Wires cross a robot joint through its centre, inside a motor shaft that spins at up to about 2,400 rpm. A liner must keep them off that shaft. It turns with the joint's output and also drives the output encoder at the rear.

From the front face of the output plate:
- 0 to 6: the plate's bore, Ø25, which holds the liner.
- 6.5 to 125.5: the spinning shaft, Ø29 bore.
- 126.1 to 130.1: a ball bearing with a Ø25 bore, set up to 0.6 mm either way. It steadies the liner but must not load it endwise.
- From 130.9: the encoder's hub, Ø25 bore. It slides 1 mm either way and is locked by a set screw at 132.9. The liner ends by 134.9.

Fourteen loose supply and data wires pass through and twist by half a turn each way. They must not chafe. The only torque is bearing friction. 4,000 are needed a year.

With almost no load, room for the wires decides the section. An outside diameter of 26 mm leaves 1.5 mm to the spinning shaft, and a 2 mm wall leaves a 22 mm bore.

Drawn 6061-T6 tube already has that form, so only the ends and shoulders are turned.

- The front end is Ø24.96 for 6 mm and is bonded into the plate. The step up to Ø26 stops it at the right depth.
- The rear end is Ø24.98 from 124.6 to 134.9. The bearing slides on it, so differences in length or temperature do not load the bearing. The step stands 1.5 mm ahead of the bearing, which leaves room for its setting.
- The same Ø24.98 end carries the encoder's hub, so one diameter serves both.
- The bore's edges are chamfered, 0.7 mm at the front and 0.3 mm at the rear, to spare the wires.

The model, in build123d:

```python
"""Large cable tube, drawn along z with its rear end toward +z.

Its front end, flush with the front face of the output plate, is at z = -4: a place in the brief is z + 4.
"""

import math
from types import SimpleNamespace
from build123d import *

SEAM = 1  # gap between two links
BOARD_T = 1.6
PLATE_FACE, PLATE_BACK, PILOT = -SEAM, 4, 3  # output plate
BEARING_W = 7
SPACER = 6
END_RIM = 3
RING_T = 1
ENCODER_GAP, MOTOR_HUB_SLIDE, OUTPUT_HUB_SLIDE = 0.4, 0.6, 1  # each hub slides so far both ways, to set its ring's gap on a feeler gauge
LARGE = SimpleNamespace(  # J1 and J3: size 25 hat gear of 100:1, flexspline held and circular spline driven; 76 mm motor
    name="Large", gear="Large", large=True, size=25, ratio=101, gear_d=110, mount_pcd=102, out_d=85, out_pcd=77, screw=4, mount_d=4, mount_screw=40, spline_d=64, pilot_d=50,
    bore=29, journal=35, bearing="6807", bearing_d=47, tube_d=26, tube_bearing="F6705", tube_flange=(34, 1), tail_d=32, output_ring=(29, 45), motor_track=26,
    stator_d=76, magnet_d=46, stack=28, winding=4, casing_d=88, throat_d=94,
    post_pcd=82, post=3, post_length=40, lead_d=6.5, brake_d=72, brake_pcd=64, brake_length=19, brake_screw=20, board_d=90, plug_r=35, tab_y=3.2,
    spline_back=18, ring_front=19, ring_back=38, flex_back=41, sensor_back=45, seat=50, ledge=16, casing_end=92,
    motor="2.0 Nm at 12 A, 2.7 Nm peak", brake="2.5 Nm, 8 W",
    grams=dict(outer=520, inner=330, spline=250, flex=150, cam=190, sensor=130, stator=730, magnet=140, brake=400, disc=60))
SMALL = SimpleNamespace(  # J4 to J6: size 17 hat gear, likewise; 50 mm motor
    name="Small", gear="Small", large=False, size=17, ratio=101, gear_d=80, mount_pcd=74, out_d=60, out_pcd=54, screw=3, mount_d=3, mount_screw=30, spline_d=44, pilot_d=36,
    bore=19, journal=25, bearing="6805", bearing_d=37, tube_d=18, tube_bearing="F6703", tube_flange=(24.5, 0.8), tail_d=23, output_ring=(15, 30), motor_track=18.5,
    stator_d=50, magnet_d=33, stack=13, winding=4, casing_d=61, throat_d=68,
    post_pcd=55.5, post=2.5, post_length=35, lead_d=4.5, brake_d=49, brake_pcd=42, brake_length=14, brake_screw=16, board_d=66, plug_r=26.5, tab_y=2.6,
    spline_back=15, ring_front=16.5, ring_back=29, flex_back=31.5, sensor_back=35, seat=39, ledge=13, casing_end=67,
    motor="0.26 Nm at 2.3 A, 0.35 Nm peak", brake="0.4 Nm, 5 W",
    grams=dict(outer=220, inner=130, spline=100, flex=70, cam=70, sensor=60, stator=150, magnet=35, brake=130, disc=20))
HEAVY = SimpleNamespace(**vars(LARGE) | dict(  # size 32 cup gear of 160:1, circular spline held; a shorter 76 mm motor
    gear="Heavy", size=32, ratio=-160, mount_pcd=100, mount_d=5, mount_screw=45, out_d=87, spline_d=82, pilot_d=68, stack=21, throat_d=91,
    post_length=35, brake_length=14, brake_screw=16, ring_front=4, ring_back=17, spline_front=48, spline_back=62, sensor_back=62, seat=67, ledge=15, casing_end=102,
    motor="1.5 Nm at 12 A, 2.0 Nm peak", brake="1.6 Nm, 8 W",  # the brake holds 1.65 times J2's greatest load
    grams=dict(outer=180, inner=150, spline=440, flex=75, cam=300, sensor=15, stator=570, magnet=105, brake=300, disc=60)))
HEAVY.face, HEAVY.nose, HEAVY.cam_back, HEAVY.tube_front = -15, 29, 50, -2  # nose: how far the rotor shaft's front end is set back
for _u in (LARGE, SMALL):
    _u.face, _u.nose, _u.cam_back, _u.tube_front, _u.roller = PLATE_FACE, 0, _u.spline_back + 3, PLATE_FACE - PILOT, _u.screw
for _u in (LARGE, SMALL, HEAVY):
    _u.front_bearing = _u.seat - 2 - BEARING_W
    _u.stack_front = _u.seat + 0.5 + _u.winding
    _u.rear_bearing = _u.casing_end - 4
    _u.end_back = _u.casing_end + 6
    _u.brake_back = _u.end_back + _u.brake_length
    _u.tail, _u.shaft_end = _u.brake_back - 4, _u.brake_back + 4.5
    _u.tube_seat = _u.shaft_end + MOTOR_HUB_SLIDE
    _u.board = _u.casing_end + END_RIM + _u.post_length
    _u.output_ring_z, _u.motor_ring_z = (_u.board - chip - ENCODER_GAP - RING_T for chip in (0.9, 1.1))
    _u.bridge = _u.board + BOARD_T + SPACER
    _u.drive_d, _u.nose_d, _u.spigot_d = _u.journal - 1, _u.journal - 3, _u.bearing_d + 4.5
SLOT_PLAY = 0.5  # where a spigot or another pin centres a piece, its dowel lies in a slot that is so much longer than wide
PITCH = {2: 0.4, 2.5: 0.45, 3: 0.5, 4: 0.7, 5: 0.8, 6: 1, 8: 1.25, 10: 1.5}
COUNTERSINK = {4.5: 9.2, 6.6: 14.8}


def outline(corners):
    """A sketch through corners (x, y), or (x, y, radius) where they are rounded."""
    with BuildSketch() as sketch:
        Polygon(*[c[:2] for c in corners], align=None)
        for x, y, *radius in corners:
            if radius:
                fillet(sketch.vertices().sort_by_distance((x, y, 0))[0], radius[0])
    return sketch.sketch.face()


def turned(corners, at=Location()):
    """A half section (r, z) revolved about the z axis of at."""
    return at * Solid.revolve(Plane.XZ * outline(corners), 360, Axis.Z)


def prism(face, z0, z1, at=Location()):
    return at * Solid.extrude(Pos(0, 0, z0) * face, (0, 0, z1 - z0))


def chamfered(corners):
    """A lathe profile: corners (r, z), or (r, z, size) where they are chamfered."""
    points = []
    for k, (r, z, *size) in enumerate(corners):
        for other in (corners[k - 1], corners[(k + 1) % len(corners)]) if size else ():
            share = size[0] / math.dist((r, z), other[:2])
            points.append((r + (other[0] - r) * share, z + (other[1] - z) * share))
        points += [] if size else [(r, z)]
    return points


def drilled_size(holes):
    """Diameter and full-diameter depth of the drill that goes first."""
    depth = abs(holes.z1 - holes.z0)
    if holes.kind.startswith("tap"):
        return round(holes.d - PITCH[holes.d], 2), depth + (3 * PITCH[holes.d] if holes.kind == "tap" else 0)
    if holes.kind.startswith("ream"):
        return holes.d - 0.2, depth + (1 if holes.kind == "ream" else 0)
    return holes.d, depth


def slot_sketch(width, x, y):
    with BuildSketch() as slot, Locations((x, y)):
        SlotCenterToCenter(SLOT_PLAY, width, math.degrees(math.atan2(y, x)))
    return slot.sketch.face()


def drill(*sets):
    """Cuts sets of holes into the part that is being built."""
    tools = []
    for holes in sets:
        way, r = math.copysign(1, holes.z1 - holes.z0), holes.d / 2
        if holes.kind.startswith("slot"):
            tools += [prism(slot_sketch(holes.d, *p), holes.z0 - way, holes.z1, holes.at) for p in holes.points]
            continue
        profile = [(0, holes.z0 - way), (r, holes.z0 - way), (r, holes.z1), (0, holes.z1)]
        if holes.kind in ("tap", "ream"):
            d, depth = drilled_size(holes)
            floor = holes.z0 + way * depth
            profile[3:] = [(d / 2, holes.z1), (d / 2, floor), (0, floor + way * d / 2 * math.tan(math.radians(20)))]
        if holes.kind == "countersink":
            profile[1:2] = [(COUNTERSINK[holes.d] / 2 + 1, holes.z0 - way), (r, holes.z0 + way * (COUNTERSINK[holes.d] / 2 - r))]
        tool = turned(profile)
        tools += [holes.at * Pos(x, y) * tool for x, y in holes.points]
    if tools:
        add(tools, mode=Mode.SUBTRACT)


def cut(*tools):
    for tool in tools:
        add(tool, mode=Mode.SUBTRACT)


def cable_tube_profile(u):
    """Bonded into the output, and cured with its rear end in the bearing, in which it is free to slide; that end turns the output encoder's ring."""
    r, front, shoulder = u.tube_d / 2, u.tube_front, SPIGOT_END if u is HEAVY else PLATE_BACK - 2
    neck, end = u.tube_seat - OUTPUT_HUB_SLIDE - 0.5, u.output_ring_z - 0.8 - OUTPUT_HUB_SLIDE
    return chamfered([(r - 2, front, 0.7), (r - 0.52, front, 0.3), (r - 0.52, shoulder), (r, shoulder), (r, neck),
                      (r - 0.51, neck), (r - 0.51, end, 0.3), (r - 2, end, 0.3)])


CUP_FACE = 20
SPIGOT_END = CUP_FACE + 3
u = LARGE
profile = cable_tube_profile(u)
holes = ()
cuts = ()

with BuildPart() as piece:
    revolve(Plane.XZ * outline(profile), Axis.Z)
    cut(*cuts)
    drill(*holes)

result = piece.part
```
